This block hangs under a gripper's base plate and holds one soft finger, which must slide out sideways toward -y. Four per gripper at 90°, 800 a year; washed.

Datum: gripper axis at the plate's underside, x outward, z up.

- Plate: M3 threads at x 18 and 47.5, y 0; 3 mm pins standing 3 mm down at (18.5, 6.5) and (42.5, 6.5).
- Finger root: a T, 20 mm long in y; neck 13.4 wide and 1.6 high, head 19 wide and 3.2 thick with round ends. The neck's foot is centred at (33.7, -14.8), tilted so that the face rises 10° outward.
- Two 5 mm rods come down 4.6 mm either side of that face's normal, each leaning a few degrees. They hook the finger's cords and must release them toward -y too.
- A removable 0.9 mm cover on each side keeps the finger in; its holes follow yours.

The cords press the root upward with up to 350 N. Goods pull it down with 15 N.

Sideways release means that the finger's slot and the rods' bays must open through one face, which suits milling from 6061. The block is 20.2 mm wide, so a 20 mm root isn't pinched by the covers. It is 39 mm long. Its inner top edge lies at x 11.3, and a neighbour's cover reaches 11.0, so the four just clear.

The T-slot runs right through, with 0.15 mm of side play and a 0.4 mm flare at the open side. The large force is upward, onto the slot's ceiling. The rod bays leave about 128 mm² of it, so 350 N gives 2.7 MPa on average. But the cords pull at y 0, and most of that area lies beyond y 3.2, so the 1.6 mm web between the bays takes about half the force: 180 N on 21 mm², or 8.6 MPa, rising to about 13 MPa at the open side. That is little for 6061, but the finger's root must be judged by the 13 MPa, not by the average. The ledges under the head are only 1.3 mm thick, since they carry just the goods' weight.

Two bays, 7.6 mm wide, give the leaning rods room. They stop at y 3.2, which is 0.7 mm behind the rods, so the far side stays whole.

The M3 heads sit in 6 mm counterbores under 7.5 mm of metal. Tapped M2.5 holes in both sides take the covers.

CAD program (CadQuery, mm):

```python
"""Finger holder. With the side plate off, a finger slides out sideways, and the ends of its two cords with it, out of the rods that hook them."""

import math
import cadquery as cq

EDGE = 0.3
LOCATOR_HOLE = 3.1
LOCATOR_DEPTH = 3.5
M3_CLEAR = 3.4
SPLAY = 10
SEAT_X, SEAT_Z = 33.7, -14.8
HOLDER_L, HOLDER_W, HOLDER_CORNER = 39, 20.2, 3
SIDE_SCREW_U = 15
SIDE_SCREW_W = 8
SIDE_THREAD, SIDE_DRILL = 4.8, 5.6
HOLDER_SCREWS = (18, 47.5)
HOLDER_CBORE, HOLDER_GRIP = 6, 7.5
HOLDER_LOCATORS = [(18.5, 6.5), (42.5, 6.5)]
NECK, NECK_H, HEAD, HEAD_H, LIP, ROOT_PLAY = 13.4, 1.6, 19, 3.2, 0.5, 0.15  # the root's T, and its play in the slot
ROOT_H, SLOT_LEAD = NECK_H + HEAD_H, 0.4
BAY_W, BAY_BACK = 7.6, 3.2  # a bay for each pull rod, open behind one side plate
GUIDE_U = 4.6


def polar(r, angle):
    return r * math.cos(math.radians(angle)), r * math.sin(math.radians(angle))


def step(origin, lean, u, w):
    """The point u outward and w up from origin, in a frame that leans outward."""
    c, s = polar(1, lean)
    return origin[0] + u * c - w * s, origin[1] + u * s + w * c


def seat(u, w):
    """A point (x, z) of the finger module, from the middle of the holder's slanted face."""
    return step((SEAT_X, SEAT_Z), SPLAY, u, w)


def seat_x(u, z):
    """Where the line u of the holder passes the height z."""
    x0, z0 = seat(u, 0)
    return x0 - (z - z0) * math.tan(math.radians(SPLAY))


def belt_runs(wheels):
    """The straights (start, end) of a belt laid anticlockwise round wheels (centre, radius); a negative radius is a hollow."""
    runs = []
    for (a, ra), (b, rb) in zip(wheels, wheels[1:] + wheels[:1]):
        way = math.atan2(b[1] - a[1], b[0] - a[0]) + math.asin((ra - rb) / math.dist(a, b))
        x, y = math.sin(way), -math.cos(way)
        runs.append(((a[0] + x * ra, a[1] + y * ra), (b[0] + x * rb, b[1] + y * rb)))
    return runs


def belt(plane, wheels):
    """The outline of that belt, drawn on a workplane."""
    runs = belt_runs(wheels)
    outline = plane.moveTo(*runs[0][0])
    for (_, end), (following, _) in zip(runs, runs[1:] + runs[:1]):
        outline = outline.lineTo(*end)
        if math.dist(end, following) > 1e-6:
            outline = outline.tangentArcPoint(following, relative=False)
    return outline.close()


def t_wheels(place, low, play=0, lead=0):
    """The T of a finger's root, from its outer neck at the height low over the head to its inner neck. Play lies beside and under the head."""
    neck, r = NECK / 2 + play, HEAD_H / 2
    half = [(neck + lead, low, 0), (neck + LIP, NECK_H - 2 * play - LIP, lead - LIP), (HEAD / 2 - r, NECK_H + r - play, r + play + lead)]
    return [(place(u, w), r) for u, w, r in half] + [(place(-u, w), r) for u, w, r in half[::-1]]


SIDE_SCREWS = [seat(u, SIDE_SCREW_W) for u in (-SIDE_SCREW_U, SIDE_SCREW_U)]


def holder_wheels():
    """The outline of holder and side plate: flat on top, slanted below, with two round corners."""
    end = HOLDER_L / 2
    return [((seat_x(end, 0), 0), 0), ((seat_x(-end, 0), 0), 0),
            *[(seat(u * (end - HOLDER_CORNER), HOLDER_CORNER), HOLDER_CORNER) for u in (-1, 1)]]


slot = belt(cq.Workplane("XZ"), t_wheels(seat, -1, ROOT_PLAY)).extrude(HOLDER_W, both=True)
slot_lead = cq.Solid.makeLoft(
    [
        belt(
            cq.Workplane("XZ").workplane(offset=HOLDER_W / 2 - SLOT_LEAD + lead),
            t_wheels(seat, -1, ROOT_PLAY, lead),
        ).val()
        for lead in (SLOT_LEAD, 0)
    ],
    True,
)

c, s = polar(1, SPLAY)
bays = (
    cq.Workplane(cq.Plane(origin=(SEAT_X, BAY_BACK, SEAT_Z), xDir=(c, 0, s), normal=(0, -1, 0)))
    .pushPoints([(s * GUIDE_U, ROOT_H - HEAD_H / 2 + HOLDER_W / 2) for s in (-1, 1)])
    .rect(BAY_W, HOLDER_W)
    .extrude(HOLDER_W)
)

holder = (
    belt(cq.Workplane("XZ"), holder_wheels())
    .extrude(HOLDER_W / 2, both=True)
    .cut(slot)
    .cut(cq.Workplane(obj=slot_lead))
    .cut(bays)
)

screws = [(x, 0) for x in HOLDER_SCREWS]
holder = (
    holder.copyWorkplane(cq.Workplane("XY"))
    .pushPoints(screws)
    .hole(M3_CLEAR)
    .pushPoints(HOLDER_LOCATORS)
    .cskHole(LOCATOR_HOLE, LOCATOR_HOLE + 2 * EDGE, 90, LOCATOR_DEPTH)
    .copyWorkplane(cq.Workplane("XY", origin=(0, 0, -HOLDER_GRIP)))
    .pushPoints(screws)
    .circle(HOLDER_CBORE / 2)
    .cutBlind(-HOLDER_W)
)

for s in (-1, 1):
    holder = (
        holder.copyWorkplane(cq.Workplane("XZ", origin=(0, s * HOLDER_W / 2, 0)))
        .pushPoints(SIDE_SCREWS)
        .circle(2.5 / 2)
        .cutBlind(s * SIDE_THREAD)
        .pushPoints(SIDE_SCREWS)
        .circle(2.05 / 2)
        .cutBlind(s * SIDE_DRILL)
    )

result = holder
```
